Batteries and motor controls of a rescue robot sit in a steel side box that must stay dry in rain and open by hand. Design the lid of the left box.

- The box is 262 mm wide. The lid covers its rear 1200 mm and meets a fixed top there. A mast stands 4 mm behind the rear wall.
- It lies on a foam seal pressed to 4 mm, on a rim at height 0.
- Hinges on the right-hand wall, their axis 6 mm outside it at height -13.5: M4 fixings at 210, 250, 950 and 990 mm from the rear, height -3.5.
- Latch catches on the left-hand wall: M4 fixings at 171, 199, 901 and 929 mm, same height.
- A strap that stops it at 90 degrees: M5 fixing at 620 mm, 40 mm in from the left wall. No hole may let water in.
- The hinges' friction, 7 N m in all, must hold it half open.
- 30 a year.

Water should run off outside the walls, so the lid is a shallow tray turned upside down. Three lips, 15 mm deep, hang over the two long walls and the rear with a gap of 1 mm; 1.5 mm remains between the rear one and the mast. The front edge stays flat, because it meets the fixed top. The lips also stiffen the long edges between the latches, and give hinges and catches an upright face.

I laser-cut and fold it from 1.5 mm 5052 aluminium, which bends without cracking and weighs about 1.4 kg; steel would be 4.2. Half open or level, its weight turns the hinges with at most 1.4 x 9.81 x 0.137 = 1.9 N m, well inside their 7.

All fixings are studs pressed into the sheet: 4 mm holes in the lips and one 5 mm hole in the top, which the stud's flush head closes. How well it seals midway between the latches has to be tested.

The part in FreeCAD (millimetres):

```python
"""Left lid.

x runs to the right from the box's middle, y forward from its rear face. z = 0 is the lid's top, 5.5 above the rim from which the brief measures heights.
"""

import math

import FreeCAD as App
import Part
from FreeCAD import Vector

SIDES = (-1, 1)
THIN = 1.5
HALF_W = 600
WALL_X = 338
BOX_X = (WALL_X + HALF_W) / 2
LID_Z, LID_END, LIP_H, LID_GAP = 500, 1200, 15, 1
LID_HALF = (HALF_W - WALL_X) / 2 + LID_GAP + THIN
HINGE_Y = (230, 970)
STAY_Y = 620
STAY_X = 560
LATCH_Y = (185, 915)
LIP_STUD_Z, LEAF_STUD, CATCH_STUD = LID_Z - 9, 20, 14


def flange(a, b, height, t):
    """Bends a flange down from the edge a to b of a sheet whose top lies on z = 0; the sheet lies left of the edge."""
    a, b = Vector(*a), Vector(*b)
    way = (b - a).normalize()

    def at(out, z):
        return a + Vector(way.y * out, -way.x * out, z)

    def bend(r):
        s = r * math.sqrt(0.5)
        return Part.Arc(at(0, r - 2 * t), at(s, s - 2 * t), at(r, -2 * t)).toShape()

    section = Part.Wire([
        Part.makeLine(at(-t, 0), at(0, 0)),
        bend(2 * t),
        Part.makeLine(at(2 * t, -2 * t), at(2 * t, -height)),
        Part.makeLine(at(2 * t, -height), at(t, -height)),
        Part.makeLine(at(t, -height), at(t, -2 * t)),
        bend(t),
        Part.makeLine(at(0, -t), at(-t, -t)),
        Part.makeLine(at(-t, -t), at(-t, 0)),
    ])
    return Part.Face(section).extrude(b - a)


def lip_studs():
    """(y, edge) of the studs for the hinges on the inner lip and the catches on the outer one."""
    return [(y + k * apart, e) for ys, apart, e in ((HINGE_Y, LEAF_STUD, -1), (LATCH_Y, CATCH_STUD, 1)) for y in ys for k in SIDES]


def make_right_lid():
    half, rear, relief = LID_HALF - 2 * THIN, THIN - LID_GAP, 0.5
    sheet = Part.makeBox(2 * half, LID_END - rear, THIN, Vector(-half, rear, -THIN))
    lid = sheet.multiFuse([
        flange((half, rear + relief), (half, LID_END), LIP_H, THIN),
        flange((-half, LID_END), (-half, rear + relief), LIP_H, THIN),
        flange((relief - half, rear), (half - relief, rear), LIP_H, THIN),
    ]).removeSplitter()
    holes = [Part.makeCylinder(5 / 2, THIN, Vector(STAY_X - BOX_X, STAY_Y, -THIN))]  # the stay's flush stud
    for y, e in lip_studs():
        start = Vector(e * LID_HALF - 2 * THIN, y, LIP_STUD_Z - LID_Z)
        holes.append(Part.makeCylinder(4 / 2, 4 * THIN, start, Vector(1, 0, 0)))
    return lid.cut(holes)


result = make_right_lid().mirror(Vector(0, 0, 0), Vector(1, 0, 0))
Part.show(result)
```
